Design a blade for the flat shear of an ironworker. Each machine needs a fixed lower blade and a moving upper one, and a single type should serve as both.
- Work: flats up to 330 x 20 mm and 480 x 10 mm, of steel up to 450 N/mm², with scale on it.
- Seats: 514 mm long, with a shoulder behind the blade's back edge, 90 mm from the cutting edge. The cutting face stands 25 mm from the seat's floor.
- Screws: four M16 from behind, 139 mm apart, on the line 45 mm from the shoulder. They reach at most 20 mm past the seat's floor.
- Three setting screws push on the lower blade's back, midway between those.
- Nothing may stand out from the cutting face, since the other blade passes it at 0.5 mm.
- Force: about 1,200 kN (470 kN m at 0.395 m from the slide's pivot), to be tested.
- Long use between regrinds; 600 blades a year.

I use a plain rectangular bar, 490 x 90 x 25 mm, because its symmetry does most of the work. All four long edges can cut. The same piece fits above and below, and it is turned three times before it needs grinding.

The four M16 threads lie on the centre line and go right through, so the screws can enter from either face. They reach 20 mm into 25 mm of blade, and no screw head or tip breaks the cutting face. The back edge rests on the seat's shoulder, which takes the cut; the M16 screws only hold the blade against its floor, or the lower one against its setting screws once these push it forward.

At 490 mm it covers a 480 mm flat with 5 mm to spare at each end, and leaves 12 mm free at each end of the seat.

The steel is shock-resisting S7, hardened to 54 to 56 HRC. D2 keeps its edge longer against scale, but it is too brittle for the 20 mm flats: in shear blades it is kept to work of about 12 mm, and above that its edge can chip and throw splinters. S7 wears faster, so the edges will need grinding sooner. The blade is sawn from tool steel flat and tapped while soft, then hardened and ground on four sides.

The model, in CadQuery:

```python
"""Flat blade, tool steel S7 at 54 to 56 HRC. Four cutting edges; the same blade serves above and below."""

import cadquery as cq

BLADE_T = 25
FLAT_L = 490
FLAT_H = 90
FLAT_BOLTS = [139 * (k - 1.5) for k in range(4)]

result = (
    cq.Workplane("XZ")
    .rect(FLAT_L, FLAT_H)
    .pushPoints([(x, 0) for x in FLAT_BOLTS])
    .circle(16 / 2)
    .extrude(-BLADE_T)
)
```
